An epoxy bushing with three 12 kV conductors, each 28 mm thick and 120 mm apart in a row, has to be welded gas-tight into the 3 mm stainless front wall of a switchgear tank, and this part is the metal rim that joins the two. The wall's opening is a slot 350 x 110 mm with round ends, centred on the middle conductor; the epoxy body, 314 x 74 mm with the same centre, is formed round the rim before welding and must not be overheated. Dry air at 0.4 bar over the room pushes outward for 30 years, the insulation is tested with a 75 kV impulse, the phases carry 630 A each, and 1,200 are needed a year.

A flat ring is enough, so it is laser cut from 3 mm 304 stainless, the same metal and thickness as the wall to which it is welded.

Its outside is 356 x 116 mm and laps the wall's opening by 3 mm all round, from the gas side. The air then presses it against the wall, with 0.04 x 35,900 mm² = 1.4 kN, and doesn't peel the weld.

The opening is one slot, 56 mm wide, round all three conductors, so one weld seals them. Between steel and copper remain 28 - 14 = 14 mm of epoxy, or 75 / 14 = 5.4 kV/mm on average at the impulse test, and up to 75 / (14 x ln(28 / 14)) = 7.7 kV/mm at the copper. At the rim's two inner edges the field crowds higher still and can start discharges in the epoxy, so both are milled to a radius of 1 mm before casting. Left as the laser cuts them, with a radius of about 0.1 mm, they would see some (1 / 0.1)^(1/3) = 2.2 times as much.

The epoxy holds a lip of (74 - 56) / 2 = 9 mm on both faces. Gas must creep 8 + 1.6 + 1 + 1.6 + 8 = 20 mm round it, over the rounded edges. Between the epoxy and the weld lie 18 mm of bare steel. They are not enough for a TIG seam: at about 300 J/mm it would warm the epoxy's edge by 0.48 x 300 / (0.004 J/mm³K x 3 x 2 x 18) = 330 K. The seam is therefore laser welded with at most 60 J/mm, which leaves 67 K.

The model, in OpenSCAD:

```openscad
// Cable flange. Laser welded gas-tight to the tank, with at most 60 J/mm, which spares the epoxy. Its outer face lies in z = 0.

$fn = 192;

bushing_u = [120, 0, -120];

// a stainless frame, cast into a three-phase bushing; widths across the row of phases
pitch = bushing_u[0];
inner = 56;
outer = 116;

flange_t = 3;
edge_r = 1;  // of both inner edges, where the field crowds in the epoxy
eps = 0.01;

module slot(p, q, w) {
    hull()
        for (c = [p, q])
            translate(c) circle(d = w);
}

// An outline of that width round a bushing's row of phases.
module three_phases(width) {
    slot([-pitch, 0], [pitch, 0], width);
}

// Half of the opening's section, in (across, z). It flares round the rim's rounded edges.
module half_section() {
    mouth = inner / 2 + edge_r;
    difference() {
        translate([0, -flange_t - eps])
            square([mouth, flange_t + 2 * eps]);
        slot([mouth, -edge_r], [mouth, edge_r - flange_t], 2 * edge_r, $fn = 32);
    }
}

// One opening round all three phases: two round ends and the straight between them.
module opening() {
    for (u = [-pitch, pitch])
        translate([u, 0, 0])
            rotate_extrude()
                half_section();
    translate([-pitch, 0, 0])
        rotate([90, 0, 90])
            linear_extrude(2 * pitch) {
                half_section();
                mirror([1, 0, 0])
                    half_section();
            }
}

difference() {
    translate([0, 0, -flange_t])
        linear_extrude(flange_t)
            three_phases(outer);
    opening();
}
```
